Along the outer side plate of a machine's bed, a cable duct cover 1684 mm long, a cabinet cover 1975 mm long and an equipment panel 1800 mm long each need two lines of fixing points. This piece provides one line, so a machine takes six and a year 360. Every line has four M5 x 10 screws, at 260 and 780 mm to either side of its middle. For the covers the screws enter from above or below, 8 mm out from the side plate; for the panel they enter square to the plate, and the panel must stand clear of it. The sheets are 1.5 to 2 mm thick, and the loaded panel weighs about 20 kg. The covers come off for service.

With 360 a year for three jobs, one piece that works any way round saves sorting. A square bar does that. At 16 x 16 mm its centre line lies 8 mm from the side plate, where the cover screws need it. Turned a quarter, the same bar holds the panel 16 mm off the plate.

The four M5 holes go right through, so a screw can enter from either face and the bar has no top or bottom. The screw tips reach 8.5 mm in and stay inside the bar. Loose nuts would be out of reach behind closed covers.

It is S235, sawn to 1660 mm, which leaves 50 mm beyond the outer holes. The panel's 20 kg spreads over eight screws, about 25 N each. The bar is welded to the side plate and coated with the bed.

The part in FreeCAD (millimetres):

```python
"""Cover bar."""

import FreeCAD as App
import Part
from FreeCAD import Vector

UP = Vector(0, 0, 1)
SHEET = 1.5


def row(centre, pitch, count):
    return tuple(centre + pitch * (k - (count - 1) / 2) for k in range(count))


def button(d, length, seats):
    return d, length, seats


COVER_BAR, COVER_BAR_LONG = 16, 1660
BAR_TOP_SCREWS = button(5, 10, [Vector(0, y, COVER_BAR / 2 + SHEET) for y in row(0, 520, 4)])


def drill(shape, places, d, depth):
    return shape.cut([Part.makeCylinder(d / 2, depth, p, -UP) for p in places])


def tap_through(shape, screws, past=10):
    d, length, seats = screws
    return drill(shape, seats, d, length + past)


part = Part.makeBox(COVER_BAR, COVER_BAR_LONG, COVER_BAR,
                    Vector(-COVER_BAR / 2, -COVER_BAR_LONG / 2, -COVER_BAR / 2))
part = tap_through(part, BAR_TOP_SCREWS)

result = part
Part.show(result)
```
